The top cover of a cleaning robot has a sunken floor above the water tanks. Four supports carry that floor from a steel sheet that holds the tanks down.

1. The sheet is 3 mm thick. Take its underside as zero; it can be pierced to suit the support.
2. A tank's roof lies 4 mm below the sheet, so nothing may stick out underneath.
3. The cover's floor is 3 mm plastic with its underside at 92 mm. It has a 5.5 mm hole over each support, and the cover must come off for service.
4. Someone leaning on the machine may put 500 N on a single support, with 100 N sideways at its top.
5. Spilt water reaches this space.
6. 1,200 a year.

I use plain 12 mm round bar in S235, sawn to 92 mm, welded into the sheet and powder coated. It stands in a hole through the sheet and ends flush with the underside, so the tank stays clear. The hole only places the foot: with 0.2 mm of play in 3 mm of sheet the bar could lean about 5 mm at the top, where the cover's hole leaves the screw 0.25 mm each way. So a jig holds the four tops to the cover's hole pattern, square above their feet, during welding.

Pressing is no problem: 500 N on 113 mm² is 4 MPa. The sideways 100 N counts for more. At 89 mm above the sheet it makes 8.9 N·m, and a 12 mm bar has 170 mm³, so 52 MPa.

The top is tapped M5 to suit the cover's 5.5 mm hole. The thread is 13 mm deep in a hole drilled 3 mm deeper, so a 12 mm screw through the 3 mm floor cannot bottom. It is plugged during powder coating, or the screw would not go in. That leaves the thread bare where spilt water comes, so it is filled with silicone grease before the screw goes in, or rust could seize the screw and keep the cover on. Sawing and one tapped hole are all the work there is.

The model, in CadQuery:

```python
"""Pillar."""

import cadquery as cq

SKIN = 3  # formed wall
WELL_Z = 985
TANK_TOP = 890
PILLAR_D, PILLAR_TAP, PILLAR_L = 12, 13, WELL_Z - SKIN - TANK_TOP


def make_pillar():
    top = cq.Plane(origin=(0, 0, PILLAR_L))
    return (
        cq.Workplane("XY")
        .circle(PILLAR_D / 2)
        .extrude(PILLAR_L)
        .copyWorkplane(cq.Workplane(top))
        .circle(5 / 2)
        .cutBlind(-PILLAR_TAP)
        .copyWorkplane(cq.Workplane(top))
        .circle(4.2 / 2)
        .cutBlind(-(PILLAR_TAP + 3))
    )


result = make_pillar()
```
